Each of a mower's three blades needs a pivot that holds it to a spinning disc and lets it swing freely.

- Blade: 0.6 mm thick, 2.5 g, with a 6.2 mm hole; its centre of mass runs at 72 mm radius.
- Disc: a flat face with a brass M4 insert, 6 mm deep, flush with it. The part goes in from below.
- Speed: 2,900 rpm, with blows from stones.
- The owner removes it with a common hex key whenever blades are changed.
- It works in wet grass, and little may hang below the blade.
- Quantity: 60,000 a year.

The blade pulls with 0.0025 × 304² × 0.072 = 17 N, so strength in steady running is no issue. Wear and stone blows are, and the pivot must be tight while the blade stays loose.

A shoulder does both. It is 6 mm across in the 6.2 mm hole and 1.2 mm long, twice the blade's thickness. The screw tightens on the shoulder and leaves the blade 0.6 mm of play.

The M4 thread ends 6 mm from the shoulder, within the insert. A 3.1 mm undercut lets the shoulder seat fully. There the pull bends it by about 17 × 0.9 = 15 N mm, or 5 MPa.

The head is 10 mm across, to hold the blade, but only 2.8 mm high, with a chamfered edge and a 3 mm hex socket.

At 60,000 a year I cold head it from 23MnB4, roll the thread, harden it to about 30 HRC, zinc plate it and put a locking coat on the thread. Without the coat, blows could shake so short a screw loose and throw the blade. The coat wears each time the screw is removed, so new blades come with new screws.

The part in OpenSCAD (millimetres):

```openscad
// Blade screw. M4 shoulder screw; the blade swings on the shoulder.
//
// Drawn head up, with the disc's face at z = 0; it is fitted head down.

$fn = 96;

eps = 0.01;

difference() {
    rotate_extrude()
        polygon([
            [0, 4], [4.2, 4], [5, 3.2], [5, 1.2], [3, 1.2], [3, 0],
            [1.55, 0], [1.55, -1], [2, -1], [2, -6], [0, -6]
        ]);

    // hex socket, 3 across flats
    translate([0, 0, 4 - 2])
        cylinder(r = 1.5 / cos(30), h = 2 + eps, $fn = 6);
}
```
